In a greased servo gearbox, this wheel takes the motor's drive and passes it to a small steel pinion fixed in its middle. The motor's pinion has 8 teeth, module 0.3, 20° pressure angle and a shift of +0.6, at 9 mm centres; backlash is 0.08 mm, half of it from each gear. Counted from the thrust pad under the pair, the motor's teeth stand from −0.7 to 1.5 mm. The small pinion offers a stub 1.1 mm long, from 0.05 to 1.15 mm, which ends at a shoulder: 13 teeth of module 0.3 and shift +0.6, ground down to 3.9 mm across. The wheel has room from −0.2 to 1.4 mm and out to a radius of 8.1 mm. It carries 0.10 N·m at stall and turns at 3,000 rpm. Make 15,000 a year.

Centres of 9 mm leave 52 teeth for the wheel, with a shift of −0.6 to match the pinion's. Its tips are 15.84 mm across, inside the 16.2 mm available. The tooth force is only 0.10 N·m / 7.8 mm = 13 N, so a disc 1 mm thick is enough, and stainless 420 can stay unhardened.

The hole repeats the stub's toothed outline, so the torque passes by shape and doesn't rest on friction alone. Only the stub's tips are tight: their round seats are 3.888 mm across, a press of 0.012 mm, and these centre the wheel. The flanks have 0.005 mm of play, which retaining compound fills. I turn the blank, broach this hole and then hob the teeth on it, which holds their run-out to 0.02 mm. Each tooth is thinned by 0.04 mm for the wheel's half of the backlash.

The part in FreeCAD (millimetres):

```python
"""Wheel 1. Its underside is z = 0, which stands 0.15 mm above the thrust pad when the wheel is against the stub's shoulder."""

import math
import FreeCAD as App
import Part
from FreeCAD import Vector

STAGES = [(0.3, 8, 52, 9, 0.6, 0.25, 0.08), (0.3, 13, 48, 9.15, 0.6, 0.25, 0.08), (0.4, 9, 36, 9.15, 0.6, 0.2, 0.08), (0.4, 12, 43, 11, 0.5, 0.05, 0.06)]
PRESSURE_ANGLE = 20
STUB_PRESS, STUB_PLAY = 0.012, 0.005
WHEEL_W = {1: 1, 2: 1.3, 3: 2.25}


def polar(r, angle):
    return Vector(r * math.cos(angle), r * math.sin(angle), 0)


def involute(angle):
    return math.tan(angle) - angle


def tip_radius(module, count, shift, topped, thinned):
    return module * (count / 2 + 1 + shift - topped)


def root_radius(module, count, shift, topped, thinned):
    return module * (count / 2 - 1.25 + shift)


def pinion_of(n):
    """Module, teeth, shift, tip shortening and tooth thinning of gear n's pinion; 0 is the motor's."""
    module, count, _, _, shift, topped, backlash = STAGES[n]
    return module, count, shift, topped, backlash / 2


def wheel_of(n):
    """The same of gear n's wheel; 4 is the output's."""
    module, small, count, centres, shift, _, backlash = STAGES[n - 1]
    alpha, mean = math.radians(PRESSURE_ANGLE), (small + count) / 2
    working = math.acos(module * mean * math.cos(alpha) / centres)
    return module, count, round(mean * (involute(working) - involute(alpha)) / math.tan(alpha) - shift, 3), 0, backlash / 2


def flank(gear, tip=None, grow=0):
    """(radius, half the tooth's angle) from root to tip of an involute tooth, its root and flanks grown by so much."""
    module, count, shift, _, thinned = gear
    alpha, pitch = math.radians(PRESSURE_ANGLE), module * count / 2
    base, root, tip = pitch * math.cos(alpha), root_radius(*gear) + grow, tip or tip_radius(*gear)
    half = (module * (math.pi / 2 + 2 * shift * math.tan(alpha)) - thinned + 2 * grow) / (2 * pitch) + involute(alpha)
    start = max(base, root)
    radii = ([root] if root < base - 0.02 else []) + [start, (start + tip) / 2, tip]
    return [(r, half - involute(math.acos(min(base / r, 1)))) for r in radii]


def toothed(gear, tip=None, grow=0):
    """A gear's outline, with a tooth on +x."""
    side, count = flank(gear, tip, grow), gear[1]
    edges = []
    for k in range(count):
        turn = k * 2 * math.pi / count
        rise, fall = ([polar(r, turn + way * a) for r, a in side] for way in (-1, 1))
        if len(side) > 3:
            edges.append(Part.LineSegment(rise[0], rise[1]).toShape())
        edges.append(Part.Arc(rise[-3], rise[-2], rise[-1]).toShape())
        edges.append(Part.Arc(rise[-1], polar(side[-1][0], turn), fall[-1]).toShape())
        edges.append(Part.Arc(fall[-1], fall[-2], fall[-3]).toShape())
        if len(side) > 3:
            edges.append(Part.LineSegment(fall[1], fall[0]).toShape())
        following = polar(side[0][0], turn + 2 * math.pi / count - side[0][1])
        edges.append(Part.LineSegment(fall[0], following).toShape())
    return Part.Face(Part.Wire(edges))


def stub_radius(n):
    module, count, *_ = pinion_of(n)
    return module * count / 2


def seat_radius(n):
    return stub_radius(n) - STUB_PRESS / 2


def stub_hole(n):
    """The broached hole for pinion n's stub, with round seats for its broad tips."""
    return toothed(pinion_of(n), seat_radius(n), STUB_PLAY)


n = 1

wheel = toothed(wheel_of(n)).extrude(Vector(0, 0, WHEEL_W[n]))
wheel = wheel.cut(stub_hole(n).extrude(Vector(0, 0, WHEEL_W[n])))

result = wheel
Part.show(result)
```
